Where a 19 mm post travels along a slotted deck, it pushes two rubber lips apart over a length of 60 mm, and acid can drip into the gap. Design the roof that travels with the post and covers that gap; 300 a year. Heights are from the deck's top, positions from the post's axis. The parted lips rise to 22 mm, and their feet end 18.4 mm either side. Tube racks leave 21.5 mm either side. The post turns, but the roof must not. A fixed 4 mm steel pin, 23 mm behind the post, moves with it and ends at 27 mm. A ring on the post has a skirt of 27 mm bore that starts at 32.5 mm and is 4 mm deep; water leaves it downward and must not get in beside the post.

Acid drips and a light load suit polypropylene, milled from both faces. The roof is 38 x 80 mm: 10 mm past the lips' gap at each end, and just wide enough to cover their feet between the racks. Its underside stands at 23 mm, about 1 mm above the parted lips.

It hangs on the fixed pin, pressed 4 mm deep into a 3.92 mm blind hole, so nothing opens through the top. The post passes through a 19.6 mm bore with 0.3 mm all round and turns freely.

Round that bore a 24 mm collar rises 4 mm. It reaches 2.5 mm up inside the skirt, with 1.5 mm between them, so water from the skirt lands outside the collar. The top edge is bevelled by 3 mm. Underneath, a groove 4 mm wide and 2 mm deep runs 2 mm inside the rim. Water creeping under stops there and drips onto the closed lips or their outer slopes.

The model, in build123d:

```python
"""Slot hood. Rides on the sled's stop pin, clear of the post, and roofs the whole gap in the lips. A groove under its rim makes it drip where they are shut, or on their outer slopes.

z = 0 is its underside, 23 mm above the deck's top; the post's axis is at x = y = 0, and the pin lies toward +y.
"""

from math import radians, tan
from build123d import *

DRILL_POINT = 118
LEAD_IN = 0.4
FOOT_H, PLATE_T, BASE_H = 10, 13, 124
FLOOR = FOOT_H + PLATE_T
UNDER = FLOOR + BASE_H
DECK = UNDER + PLATE_T
LIP_PARTED = (8, 60)  # lengths over which the lips lie on the post, and are apart
SLED_Z = 83
TOWER = (48, 56, 49)
SLED_TOP = SLED_Z + TOWER[2]
STOP_R = 23
STOP_D = 4
STOP_L, STOP_DEPTH = 65, 10  # the sled's pin goes on up between the lips, and carries the hood
POST_D = 19
HOOD, HOOD_R, HOOD_BEVEL, HOOD_COLLAR = (38, LIP_PARTED[1] + 20, 8), 8, 3, (POST_D + 0.6, 24, 4)  # 10 past the lips' gap at both ends
HOOD_Z = DECK + 23
HOOD_SEAT = STOP_D - 0.08
DRIP_GROOVE = (2, 4, 2)
HOOD_GRIP = SLED_TOP - STOP_DEPTH + STOP_L - HOOD_Z
UP = (0, 0, 1)
LEFT = (-1, 0, 0)
RIGHT = (1, 0, 0)
FAR = (0, 1, 0)
ON_BASE = (Align.CENTER, Align.CENTER, Align.MIN)
CUT = Mode.SUBTRACT


def facing(point, way):
    """A place whose z axis points that way."""
    return Location(Plane(point, x_dir=FAR if way in (LEFT, RIGHT) else RIGHT, z_dir=way))


def outline(corners):
    """A polygon of (x, y) or (x, y, corner radius)."""
    if sum(a[0] * b[1] - b[0] * a[1] for a, b in zip(corners, [*corners[1:], corners[0]])) < 0:
        corners = corners[::-1]
    with BuildSketch() as sketch:
        Polygon(*[c[:2] for c in corners], align=None)
        for x, y, radius in (c for c in corners if len(c) == 3):
            fillet(sketch.vertices().sort_by_distance((x, y, 0))[0], radius)
    return sketch.sketch


def block(x, y, z, radius=0, along=Axis.Z, mode=Mode.ADD):
    """A box between three pairs of coordinates, its edges along one axis rounded."""
    with BuildPart() as box:
        with Locations((min(x), min(y), min(z))):
            Box(abs(x[1] - x[0]), abs(y[1] - y[0]), abs(z[1] - z[0]), align=Align.MIN)
        if radius:
            fillet(box.edges().filter_by(along), radius)
    add(box.part, mode=mode)


def span(size, middle=0):
    return middle - size / 2, middle + size / 2


def boss(points, way, d, length, mode=Mode.ADD):
    with Locations(*[facing(p, way) for p in points]):
        Cylinder(d / 2, length, align=ON_BASE, mode=mode)


def turned(section):
    revolve(Plane.XZ * outline(section), Axis.Z)


def holes(points, way, d, depth, mouth=0, then=None, point=False):
    """Holes going that way. mouth: diameter of a 90 degree countersink; then: (d, depth) of a deeper step; point: ends in the drill's cone."""
    section = [(0, 0), (mouth / 2, 0), (d / 2, (mouth - d) / 2), (d / 2, depth)] if mouth else [(0, 0), (d / 2, 0), (d / 2, depth)]
    if then:
        section += [(then[0] / 2, depth), (then[0] / 2, then[1])]
    radius, end = section[-1]
    with BuildPart() as cutter:
        turned(section + [(0, end + point * radius / tan(radians(DRILL_POINT / 2)))])
    with Locations(*[facing(p, way) for p in points]):
        add(cutter.part, mode=CUT)


(width, length, height), (land, groove, depth) = HOOD, DRIP_GROOVE
with BuildPart() as part:
    block(span(width), span(length), (0, height), HOOD_R)
    chamfer(part.faces().sort_by(Axis.Z)[-1].edges(), HOOD_BEVEL)
    boss([(0, 0, height)], UP, *HOOD_COLLAR[1:])
    with BuildSketch():
        for inset, mode in ((land, Mode.ADD), (land + groove, CUT)):
            RectangleRounded(width - 2 * inset, length - 2 * inset, HOOD_R - inset, mode=mode)
    extrude(amount=depth, mode=CUT)
    holes([(0, 0, 0)], UP, HOOD_COLLAR[0], height + HOOD_COLLAR[2], HOOD_COLLAR[0] + 2 * LEAD_IN)
    holes([(0, STOP_R, 0)], UP, HOOD_SEAT, HOOD_GRIP, HOOD_SEAT + 0.6, then=(round(HOOD_SEAT - 0.2, 1), HOOD_GRIP + 0.7), point=True)

result = part.part
```
